- This panel covers two screws on the front of a hand pipette and keeps the counter's window in place. Service staff must be able to prise it off and refit it.
- z is height above the handle's lower rim, x is from the centre line, y runs rearward from the plunger axis.
- Handle: a recess 0.4 mm deep in its convex skin, 18.5 mm wide, z 35.4 to 84.6. The skin at the centre lies near y −17.7 at the bottom and −19.7 at the top.
- Three shelves inside the handle offer a hold. Their rear faces are at y −11.2; one lies below z 35.9 at x 0, two above z 74.3 at x ±6. The slots beside them are 2.4 × 1.7 mm.
- Screw heads: 4.2 mm, at z 41 and 49.
- Window: 4 × 19.5 mm, centre z 66.3, with a flange 6.4 mm wide flush with the recess floor.
- Wiped with 70% ethanol, 5 to 40 °C; 50,000 a year.

The panel has to come off without tools that unscrew it, so it is held by three hooks and injection moulded with them in PC.

It follows the handle's skin, is about 1.2 mm thick and stands 0.8 mm proud. Its opening, 4.2 × 19.7 mm, lets the pane through but overlaps the flange by 1.1 mm on each side, so the window needs no fixing of its own.

The hooks are 2 mm wide, 1.1 mm thick and some 6 mm long to the barb. Each bends 0.32 mm to pass its shelf: 1.5 × 1.1 × 0.32/6² = 1.5% strain. Once in, they lie free of bending, which matters because ethanol can crack PC under lasting strain. The barbs hold on a 45° face, so a blade under the edge makes them slide out; a square face would lock. The upper pair looks up and the lower one down.

The side edges are blunted from behind. Two lines beside the opening are engraved 0.15 mm deep.

The model, in FreeCAD:

```python
"""Face panel."""

import FreeCAD as App
import Part
from FreeCAD import Vector
import math

SHOULDER = 89.5
ROWS = [(0, 12.5, 0, -12.5, 12.5, 0), (15, 12.7, -0.3, -14.7, 13.6, 15), (32, 12.6, -1.8, -17.2, 14.4, 32),
        (48, 12.3, -3.3, -18.8, 14.7, 48), (62, 12.2, -3.8, -19.5, 14.7, 62), (76, 12.3, -2.9, -19.7, 15, 74),
        (SHOULDER, 12.3, -0.2, -19.7, 16.8, 84)]
PANEL = [(0, 84.5), (5, 82.6), (8.2, 77.5), (9.1, 70), (9, 60), (8, 49), (5.6, 41), (2.8, 36.8), (0, 35.5)]
PANEL_SUNK, PANEL_PROUD = 0.4, 0.8
HOOK_W, HOOK_T, HOOK_Y, BARB = 2, 1.1, -11.2, 0.4  # the panel snaps in, and is prised off to reach the screws
PANEL_HOOKS = [(0, 36, -1), (-6, 74.2, 1), (6, 74.2, 1)]  # x and height of the face that bears the barb, and the way it looks
WINDOW_W = 4
WINDOW_H = 19.5
WINDOW_Z = 66.3
WINDOW_Y = -17.2
DIGIT_Z = 56.9
DIGIT_PITCH = 5


def oval(y, z, a, b):
    """An ellipse that starts on the Y axis, whichever way it is longer."""
    points = [Vector(-b * math.sin(k * math.pi / 8), y + a * math.cos(k * math.pi / 8), z) for k in range(16)]
    curve = Part.BSplineCurve()
    curve.interpolate(Points=points, PeriodicFlag=True, Parameters=[float(k) for k in range(17)])
    return Part.Wire(curve.toShape())


def front_body(inset=0):
    """The front of the handle, or what lies this far under its skin."""
    sections = [oval(joint, z, joint - front - inset, w - inset) for z, w, joint, front, _, _ in ROWS]
    return Part.makeLoft(sections, True, False, False, 8)


def panel_prism():
    outline = PANEL + [(-x, z) for x, z in PANEL[-2:0:-1]]
    curve = Part.BSplineCurve()
    curve.interpolate(Points=[Vector(x, -8, z) for x, z in outline], PeriodicFlag=True)
    return Part.Face(Part.Wire(curve.toShape())).extrude(Vector(0, -15, 0))


def window_bar(width, grow=0, depth=8):
    w, h = width + 2 * grow, WINDOW_H + 2 * grow
    bar = Part.makeBox(w, depth, h, Vector(-w / 2, WINDOW_Y - depth, WINDOW_Z - h / 2))
    corners = [e for e in bar.Edges if abs(e.BoundBox.YLength - depth) < 0.01]
    return bar.makeFillet(0.5 + grow, corners)


ticks = Part.makeCompound([Part.makeBox(3.4, 8, 0.5, Vector(x - 1.7, -22, DIGIT_Z + 2.5 * DIGIT_PITCH - 0.25))
                           for x in (-4.4, 4.4)])
ticks = ticks.cut(front_body(0.15 - PANEL_PROUD))

side = [(-8, 0), (-0.08, 0), (BARB - 0.08, BARB), (1.3, -0.1), (1.3, -HOOK_T), (-8, -HOOK_T)]
hooks = []
for x, z, way in PANEL_HOOKS:
    points = [Vector(x - HOOK_W / 2, HOOK_Y + dy, z + way * dz) for dy, dz in side]
    profile = Part.Face(Part.makePolygon(points + points[:1]))
    hooks.append(profile.extrude(Vector(HOOK_W, 0, 0)))
hooks = Part.makeCompound(hooks).common(front_body())

panel = panel_prism().common(front_body(-PANEL_PROUD))
panel = panel.cut(front_body(PANEL_SUNK - 0.04)).cut(ticks)
# blunts the side edges from behind
panel = panel.common(Part.makeCylinder(150, 30, Vector(-15, -14.7 - 150, 63), Vector(1, 0, 0)))
panel = panel.cut(window_bar(WINDOW_W, 0.1))
panel = panel.fuse(hooks.Solids).removeSplitter()

result = panel
Part.show(result)
```
